A front window on a machine's hood is screwed to the roof at its top corners. Lower down, it needs an anchor at each side. This part ties the window to the hood's side sheet there.

Datum: the corner where the window's back meets the side sheet's inner face, at the height of the window's screw.
- The window is 3 mm acrylic. Its M3 screw comes from the front, 7 mm from the side sheet.
- The side sheet is 1.5 mm steel. Its M3 screw comes from outside, 6 mm behind the window and 4.5 mm below the window's screw.
- Both screws are driven from outside, with no access behind for a spanner.
- The left and right corners are mirror images; one part number should serve both.
- Load: a hand that leans on the window.
- 2,400 a year.

Two sheets at right angles call for an angle bracket. I laser-cut it from 1.5 mm DC01 and bend it once, with legs of 13 mm behind the window and 11 mm along the side, 19 mm high.

Nobody can hold a nut behind it, and an M3 thread cut in 1.5 mm sheet has only three turns. So the holes are 4.2 mm, for self-clinching M3 nuts that are pressed in before the screws come.

The side's screw is 4.5 mm below the window's. I put a second hole 4.5 mm above as well, so the cleat is symmetrical about its middle: turned over, it fits the other corner. One hole in each cleat takes no screw, which is the price of having a single blank. It needs a nut all the same: with a nut in only one of the two, the finished cleat would be left or right, and one part number wouldn't serve both. Powder coat matches it to the hood.

The bend ends 3 mm from the corner, and the side's holes begin only 0.9 mm beyond it, the window's 1.9 mm: lasered to size, they would be pulled oval in bending, and the nuts would hold badly. So they are lasered at 3 mm and drilled to 4.2 mm after the bend. The side's holes also set the cleat's height: M3 clinch nuts ask for 4.8 mm from the hole's middle to the sheet's edge. A cleat 18 mm high would leave 4.5 mm at its ends; 19 mm gives 5 mm.

CAD program (CadQuery, mm):

```python
"""Window cleat."""

import cadquery as cq

CLINCH = {2.5: 4.2, 3: 4.2, 4: 5.4}
HOOD_W = 182
SHEET = 1.5
HOOD_IN = HOOD_W / 2 - SHEET
HOOD_FRONT = -1
WINDOW_T = 3
WINDOW_BACK = HOOD_FRONT + WINDOW_T
WINDOW_SCREW_X, WINDOW_SCREW_Z = 82.5, (138.5, 167)
CLEAT_SCREW = (8, 134)

drop = WINDOW_SCREW_Z[0] - CLEAT_SCREW[1]

# Bent sheet
cleat = (
    cq.Workplane("XY")
    .workplane(offset=-19 / 2)
    .polyline([(0, 11), (0, 0), (13, 0), (13, SHEET), (SHEET, SHEET), (SHEET, 11)])
    .close()
    .extrude(19)
)
cleat = cleat.edges("<X and <Y").fillet(2 * SHEET)
cleat = cleat.edges(cq.selectors.NearestToPointSelector((SHEET, SHEET, 0))).fillet(SHEET)

# Clinch nut holes: hood_hole is for the window's screw, window_holes are for the side sheet's
# All are lasered at 3 mm and drilled to this size after the bend
hood_hole = (
    cq.Workplane("XZ")
    .center(HOOD_IN - WINDOW_SCREW_X, 0)
    .circle(CLINCH[3] / 2)
    .extrude(-SHEET)
)
window_holes = (
    cq.Workplane("YZ")
    .pushPoints([(CLEAT_SCREW[0] - WINDOW_BACK, k * drop) for k in (-1, 1)])
    .circle(CLINCH[3] / 2)
    .extrude(SHEET)
)

result = cleat.cut(hood_hole).cut(window_holes)
```
